Outer half of a toy puppy's left front leg; it should look like a stout leg with a toed paw.
- Datum: the leg's middle plane, x outward; z up from the sole, y rearward.
- The inner half meets it at x 0. It carries a lip 0.7 high, 0.7 to 1.2 inside the outline but left out at the sole from y −8.8 to 1.8, a 2 mm peg, 3 long, at y 4, z 19, and a hub 8.6 across at (2, 41.5) that reaches x 2.
- Tapping screws of 2.3 come through the inner half: 6.6 deep at (3.5, 6), 4.6 deep at (3.5, 31.5).
- A grip pad is trapped between the halves: centre y −3.5, 5.6 wide, 2 high, 6 long below and 7.4 above.
- A crank screw, flange 7, sits at (2, 41.5), x 2.2, and must be reachable from outside.
- A disc hides it: centre (2.5, 44.5), 18.5 across, spigot 15.4, with two catches that hook 5.85 behind its seat. A pin pushed through a notch in the inner half, behind the shoulder, frees it.
- Swings ±10° at 100 cycles a minute; pushes of 30 N on the paw.
- 100,000 a year.

The leg has to come off its crank, so the shoulder needs a large hole that looks like part of the puppy. The disc's seat is sunk into the shoulder at x 5.9, and a collar runs 5.7 mm inward from it. The collar's bore takes the spigot, its inner end is the edge the catches hook behind, and the crank screw and a driver pass through it.

The shell is moulded in ABS with a 1.4 mm wall, and everything but the toe line opens toward the middle plane or outward, so the mould needs no slides. On top of the paw and under it, the toe outside that line is 0.1 to 0.2 mm higher than the line's bottom, and as drawn the paw would catch in the mould. The line's width in the program must go from 1.2 to 2.4 before the mould is cut; its depth can stay at 0.75. The paw stands about 10 mm out from that plane, the shank about 8.

Two 4.8 mm bosses take the screws, with pilot holes 7.2 and 5.6 mm deep so that neither screw bottoms. A third takes the peg. Round the edge, except at the pad, a groove leaves the outer 0.65 mm of wall to cover the lip. The sole is solid round half of a dovetail groove, which holds the pad once the leg is shut.

The part in CadQuery (millimetres):

```python
"""Left front leg."""

import math
import cadquery as cq

LEG_WALL = 1.4
RIB = 1.2
SKIN_DRAFT = 1.5
DRAFT = 0.7
PLAY, SLIP = 0.2, 0.1  # clearance of mouldings that run or slip together: across, and at one face
LEG_LIP_HEIGHT = 0.7
LEG_LIP = (0.7, 1.2)
LEAD_IN = 0.3
PILOT_D = 1.9
BOSS_D = 4.8
FRONT_LIMB = [
    ((0, 2.5, 44), (7.8, 12.3, (16, 12)), 2.5, 0),  # shoulder
    ((0, 4.5, 22), (8, 7.3, 20), 2.5, 7),  # shank
    ((0, -1.5, 5.8), (10.5, (14.5, 12), (5.3, 6.7)), 2.5, 4),  # paw
]
FRONT_TOES = [((4.3, -17), (4.8, -7), 1.2, 0.75, 18)]
FRONT_PEGS = [(4, 19)]
PEG_D = 2
PEG_LENGTH = 3
HEEL, ARMPIT = (3.5, 6), (3.5, 31.5)
LEG_SCREWS = {HEEL: 7.2, ARMPIT: 5.6}  # each with the depth of its pilot hole
PAD_Y, PAD_LENGTH, PAD_WIDTH, PAD_HEIGHT, PAD_DOVETAIL = -3.5, 6, 5.6, 2, 0.7
DISC_AT = (2.5, 44.5)
DISC_D = 18.5
DISC_SEAT = 5.9
DISC_SPIGOT_D = 15.4
CATCH_LENGTH = 5.7
FAR = 150
SPANS = 6  # edges in the outline of a lip or rebate

# The sections of the leg fan out from a spine: a Bezier curve of (y, z, fan), with fan running from -1 at one end to 1 at the other.
FRONT_SPINE = [(-1, 6, -1), (-3, 6, -0.3), (-3, 5, 0.2), (-1, 5, 0.5), (3, 5, 0.6), (3, 12, 0.5), (3, 32, 0.1), (3, 44, -0.1), (3, 44, 1)]
SECTIONS = (65, 47)


def blended(a, b, width):
    """The lesser of two heights, with the crease between them rounded over a width."""
    lesser, gap = (a, b - a) if a < b else (b, a - b)
    return lesser - (1 - gap / width) ** 3 * width / 6 if gap < width else lesser


def height(x, y, z):
    """How far a point lies outside the body; negative inside."""
    d = math.inf
    for (cx, cy, cz), radii, fullness, blend in FRONT_LIMB:
        rx, ry, rz = [r if isinstance(r, tuple) else (r, r) for r in radii]
        a, b, c = rx[x > cx], ry[y > cy], rz[z > cz]
        u, v, w = abs(x - cx) / a, abs(y - cy) / b, abs(z - cz) / c
        p, q, r = u ** (fullness - 1), v ** (fullness - 1), w ** (fullness - 1)
        size = p * u + q * v + r * w + 1e-12
        off = (size - size ** (1 - 1 / fullness)) / math.hypot(p / a, q / b, r / c, 1e-6)
        d = blended(d, off, blend)
    for start, end, width, depth, top in FRONT_TOES:
        if z > top:
            continue
        at, a, b = complex(abs(x), y), complex(*start), complex(*end)
        off = abs(at - a - (b - a) * min(max(((at - a) / (b - a)).real, 0), 1))
        d += depth * math.exp(-((off / width) ** 2))
    return d


def reach(y, z, way, inset):
    """Where a ray from inside meets the drafted surface."""
    lean = math.tan(math.radians(SKIN_DRAFT))
    dx, dy, dz = way

    def off(t):
        return height(t * dx, y + t * dy, z + t * dz) + inset + lean * t * dx

    t, d = 0.2, off(0.2)
    while d < 0:
        last, before = t, d
        t += min(max(-d, 0.5), 5)
        d = off(t)
    while abs(d) > 1e-4:
        t, last, before = t - d * (t - last) / (d - before), t, d
        d = off(t)
    return cq.Vector(t * dx, y + t * dy, z + t * dz)


def section(along, inset):
    """One section, from a little past the parting on one side, over the crown, to the other."""
    n, points = len(FRONT_SPINE) - 1, []
    y, z, u = [
        sum(math.comb(n, k) * along**k * (1 - along) ** (n - k) * v for k, v in enumerate(column))
        for column in zip(*FRONT_SPINE)
    ]
    for k in range(SECTIONS[1]):
        v = 2 * k / (SECTIONS[1] - 1) - 1
        v *= 0.8 + 0.2 * v * v
        r = math.hypot(u, v) + 1e-9
        turn = math.radians(105) * r
        spread = math.sin(turn) / r
        points.append(reach(y, z, (math.cos(turn), -v * spread, u * spread), inset))
    return cq.Wire.assembleEdges([cq.Edge.makeSpline(points, parameters=list(range(len(points))))])


def skin(inset=0.0, past=0.0):
    """The solid lofted through the leg's sections, inset below its surface and running on past its parting."""
    count = SECTIONS[0]
    surface = cq.Solid.makeLoft([section(k / (count - 1), inset) for k in range(count)]).Faces()[0]
    stock = cq.Solid.makeBox(2 * FAR, 2 * FAR, FAR, cq.Vector(-past, FAR, 25 - FAR), cq.Vector(1, 0, 0))
    return cq.Workplane(obj=min(stock.split(surface).Solids(), key=lambda solid: solid.Volume()))


def outline_through(points, spans):
    """A smooth closed curve, which is drawn in so many edges."""
    ends, loop = [round(k * len(points) / spans) for k in range(spans + 1)], points * 2

    def way(k):
        before, after = loop[k] - loop[k - 1], loop[k + 1] - loop[k]
        return (before * (1 / before.Length**2) + after * (1 / after.Length**2)).normalized()

    return cq.Wire.assembleEdges(
        [cq.Edge.makeSpline(loop[a : b + 1], tangents=[way(a), way(b)]) for a, b in zip(ends, ends[1:])]
    )


def seam_steps(body):
    """Points round a leg's outline on its parting, each with the way inward."""
    edge, count = body.faces("<X").val().outerWire(), 2 * SECTIONS[0]
    steps = [
        (edge.positionAt(k / count), edge.tangentAt(k / count).cross(cq.Vector(1, 0, 0)))
        for k in range(count, 0, -1)
    ]
    inward = 1 if height(*(steps[0][0] + steps[0][1]).toTuple()) < 0 else -1
    return [(point, way * inward) for point, way in steps]


def seam(steps, inset):
    """A leg's outline on its parting; it may be hollow, as it is at the instep."""
    return outline_through([point + way * inset for point, way in steps], SPANS)


def lean_over(length, draft=DRAFT):
    return length * math.tan(math.radians(draft))


def boss(start, end, at, d, draft=0):
    """A round boss or hole along x, d across at its start and widening by the draft."""
    length = abs(end - start)
    origin, way = cq.Vector(start, *at), cq.Vector(math.copysign(1, end - start), 0, 0)
    if draft:
        return cq.Solid.makeCone(d / 2, d / 2 + lean_over(length, draft), length, origin, way)
    return cq.Solid.makeCylinder(d / 2, length, origin, way)


def bore(mouth, end, at, d):
    """A hole with a lead-in, d across at its mouth and narrowing by the draft."""
    way = cq.Vector(math.copysign(1, end - mouth), 0, 0)
    lead_in = cq.Solid.makeCone(d / 2 + LEAD_IN, d / 2 - LEAD_IN, 2 * LEAD_IN, cq.Vector(mouth, *at), way)
    return cq.Workplane(obj=boss(mouth, end, at, d, -DRAFT)).union(lead_in)


def sole_floor():
    """The drafted block over the sole pad, widening from the parting outward."""
    wide, high = PAD_LENGTH + 2 * (PAD_DOVETAIL + RIB), PAD_HEIGHT + RIB + 1
    lean = lean_over(13)
    return cq.Workplane("ZX", origin=(5.5, PAD_Y, high / 2 - 1)).wedge(
        high, 13, wide, -lean, -lean, high + lean, wide + lean
    )


def sole_groove():
    """The sole pad's groove: a dovetail from the side."""
    grow = SLIP / 2
    half, top = PAD_LENGTH / 2 + grow, PAD_HEIGHT + grow
    return (
        cq.Workplane("YZ")
        .polyline(
            [
                (PAD_Y - half, -grow),
                (PAD_Y + half, -grow),
                (PAD_Y + half + PAD_DOVETAIL, top),
                (PAD_Y - half - PAD_DOVETAIL, top),
            ]
        )
        .close()
        .extrude((PAD_WIDTH + SLIP) / 2, both=True)
    )


def leg_rebate(body):
    steps = seam_steps(body)
    ring = cq.Solid.extrudeLinear(
        seam(steps, LEG_LIP[0] - SLIP / 2),
        [seam(steps, LEG_WALL + 1)],
        cq.Vector(2 * LEG_LIP_HEIGHT + SLIP, 0, 0),
    ).moved(cq.Location(cq.Vector(-LEG_LIP_HEIGHT, 0, 0)))
    high = PAD_HEIGHT + RIB + 1
    sole = cq.Workplane(origin=(0, PAD_Y, high / 2 - 1)).box(4, PAD_LENGTH + 2 * (PAD_DOVETAIL + RIB + PLAY), high)
    return cq.Workplane(obj=ring).cut(sole)


def make_left_front_leg():
    fittings = sole_floor()
    for at in [*LEG_SCREWS, *FRONT_PEGS]:
        fittings = fittings.union(boss(0, 12, at, BOSS_D, DRAFT))
    fittings = fittings.union(boss(DISC_SEAT - LEG_WALL, 12, DISC_AT, DISC_D + 8))
    fittings = fittings.union(boss(DISC_SEAT - CATCH_LENGTH, 12, DISC_AT, DISC_SPIGOT_D + 2 * RIB, DRAFT))  # collar for the disc's catches
    room = skin(LEG_WALL, 0.5).cut(fittings)

    holes = sole_groove()
    for at in FRONT_PEGS:
        depth = PEG_LENGTH + (2 if at[1] > HEEL[1] + 1 else 5)  # a paw is wider than a shank
        holes = holes.union(bore(0, depth, at, PEG_D + PLAY + SLIP / 2))
    for at, depth in LEG_SCREWS.items():
        holes = holes.union(bore(0, depth, at, PILOT_D))
    holes = holes.union(boss(DISC_SEAT, 12, DISC_AT, DISC_D + PLAY, 3))
    holes = holes.union(bore(DISC_SEAT, 0, DISC_AT, DISC_SPIGOT_D + PLAY + 2 * lean_over(CATCH_LENGTH)))

    body = skin()
    return body.cut(room).cut(leg_rebate(body)).cut(holes)


result = make_left_front_leg()
```
